Design the upright that carries a toy rover's camera head, about 5 g, and lets a child lean it from 16° forward to 96° back. Its lower end turns on a fixed 4.0 mm cross pin between cheeks 5.1 mm apart, with 7 mm free below the pin; 64.5 mm above, a parallel 4.0 mm pin, also between cheeks 5.1 mm apart, belongs to the head's joint. Both joints must hold their pose by friction and come apart unharmed under a hard pull; allow for a 1 N sideways push at the top, and for 60,000 a year.

Friction, quick fitting and harmless release can all come from one feature: a C-clip at each end. Acetal suits it, since the clip has to spring open and keep gripping.

Each bore is 3.96 mm for the 4.0 mm pin. The mouth narrows to about 3.4 mm between two round beads, which stay bent aside by 0.12 mm and so brake the joint. The clips open along the rod, one down and one up, so each pushes on in line. They are 4.8 mm wide, with 0.15 mm play at each cheek, and 6.8 mm across.

The rod between them is 3.7 mm round. A 1 N side push bends it at the lower eye with 1 × 61/5.0 = 12 N/mm², modest for acetal. Three low ridges run across the lower eye. All of it draws along the pins' axis from a two-plate injection mould.

The part in FreeCAD (millimetres):

```python
"""Mast rod. From its foot's pivot up along z. Both eyes are C-clips, which come off when pulled or twisted hard."""

import math
import FreeCAD as App
import Part
from FreeCAD import Vector

NIP = 0.04  # each bore is so much smaller than its pin, on diameter
SPRUNG = 0.12  # how far the bead at each tip of a C stays bent aside, to make friction
SIDES = (1, -1)
MAST_LENGTH, MAST_D, EYE_R, EYE_HALF = 64.5, 3.7, 3.4, 2.4
CROSS_PIN_D = 4
Y = Vector(0, 1, 0)


def turned(shape, angle, centre=Vector(0, 0, 0)):
    """Turns a shape from +x towards +z, then moves it from the origin to the centre."""
    return shape.transformed(App.Placement(centre, App.Rotation(-Y, angle)).toMatrix())


def open_to_c(body, centre, d, half, angle):
    """Opens an eye along y to a C that clips over a pin; the bead at each tip stays sprung against it."""
    bead, r = 0.5, d / 2
    out = (r + bead - SPRUNG) * math.cos(math.radians(68))
    across = (r + bead - SPRUNG) * math.sin(math.radians(68))
    bore = Part.makeCylinder((d - NIP) / 2, 2 * half + 2, Vector(0, -half - 1, 0), Y)
    side = [(0, across - 0.3), (out, across - 0.3), (out + 4, across + 0.9)]
    corners = side + [(x, -z) for x, z in reversed(side)]
    points = [Vector(x, -half - 1, z) for x, z in corners]
    mouth = Part.Face(Part.makePolygon(points + points[:1])).extrude(Y * (2 * half + 2))
    body = body.cut(turned(bore, angle, centre)).cut(turned(mouth, angle, centre))
    beads = [
        Part.makeCylinder(bead, 2 * half - 0.2, Vector(out, -half + 0.1, side * across), Y)
        for side in SIDES
    ]
    return body.multiFuse([turned(b, angle, centre) for b in beads]).removeSplitter()


rod = Part.makeCylinder(MAST_D / 2, MAST_LENGTH)
for z, angle in ((0, -90), (MAST_LENGTH, 90)):
    eye = Part.makeCylinder(EYE_R, 2 * EYE_HALF, Vector(0, -EYE_HALF, z), Y)
    rod = open_to_c(rod.fuse(eye), Vector(0, 0, z), CROSS_PIN_D, EYE_HALF, angle)

ridge = Part.makeBox(0.85, 2 * EYE_HALF, 1.1, Vector(EYE_R - 0.4, -EYE_HALF, -0.55))
ridge = ridge.makeFillet(0.25, [e for e in ridge.Edges if e.Length > 2 * EYE_HALF - 0.01])
rod = rod.multiFuse([turned(ridge, angle) for angle in (150, 180, 210)])

result = rod.removeSplitter()
Part.show(result)
```
